An aileron is driven by a pushrod from ahead, and this part turns the rod's pull into rotation. All sizes are from the hinge axis, at the aileron's inboard end. The surface there has a round nose of about 10 mm radius and runs 68 mm back to its trailing edge. A 4 mm carbon hinge rod passes through, and a 12 mm wooden end rib offers its face for bonding. The pushrod's ball, on an M3 screw, must sit 22 mm straight below the axis, with its middle 3 mm inboard of this part's face. The servo can pull with 91 N. Throw is 20° each way, and the wing's lower skin ends 6 mm ahead of the axis. A fixed rib stands 1 mm inboard. Two per aircraft make 300 a year, for outdoor use.

Glue alone has to pass the torque into the aileron, so I want all the area there is. The horn is a full end plate with the aileron's own outline, stopping 12 mm short of the trailing edge, and it closes the open end as well.

An arm straight down from the axis would hit the lower skin's edge when it swings 20° forward. So the arm leaves the plate behind the axis and reaches forward to the ball.

It is cut by laser from 3.04 mm 5052-H32 sheet, which resists sea air and is anodised. The arm is about 8.2 mm wide. The full 91 N, about 13 mm from the arm's root, bends it with 1.2 N·m, or roughly 35 MPa. The ball also pulls 4.5 mm to the side of the plate's middle. That adds 0.41 N·m, or at most 33 MPa if all of it bends the arm sideways. Together they stay under 70 MPa, well below the sheet's yield of 160 MPa. The holes for the hinge rod, 4.1 mm, and for the M3 screw are finished in a jig, since their distance sets the throw. The flat plate serves both wings.

CAD program (CadQuery, mm):

```python
"""Aileron horn. Closes the surface's inboard end, and reaches down and forward to the ball link.
The hinge axis is x, with x = 0 in the middle of the plate's thickness; y points ahead and z up."""

import math
import cadquery as cq

bond = 0.15
skin_t = 1
hinge_d = 4
hinge_bore = hinge_d + 0.1
horn_t, horn_radius = 3.04, 22

# Nose radius and length behind the hinge of the control surface, at its inboard end
radius, length = 10.264, 68.029
short = 12  # the horn ends short of the trailing edge

# Round nose and flat flanks
lean = math.asin((radius - skin_t - bond) / length)
shoulder_y, shoulder_z = -radius * math.sin(lean), radius * math.cos(lean)
end_y = short - length
end_z = shoulder_z - (shoulder_y - end_y) * math.tan(lean)

flap = (
    cq.Workplane("YZ")
    .moveTo(end_y, end_z)
    .lineTo(shoulder_y, shoulder_z)
    .threePointArc((radius, 0), (shoulder_y, -shoulder_z))
    .lineTo(end_y, -end_z)
    .close()
    .extrude(horn_t / 2, both=True)
)

arm = (
    cq.Workplane("YZ")
    .polyline([(-22, -3), (-3, -horn_radius - 3), (3, 3 - horn_radius), (-6, -9), (-6, -3)])
    .close()
    .extrude(horn_t / 2, both=True)
)

lug = cq.Workplane("YZ").center(0, -horn_radius).circle(4.5).extrude(horn_t / 2, both=True)

hinge_hole = cq.Workplane("YZ").circle(hinge_bore / 2).extrude(horn_t, both=True)
link_hole = cq.Workplane("YZ").center(0, -horn_radius).circle(1.5).extrude(horn_t, both=True)

result = flap.union(arm).union(lug).cut(hinge_hole).cut(link_hole)
```
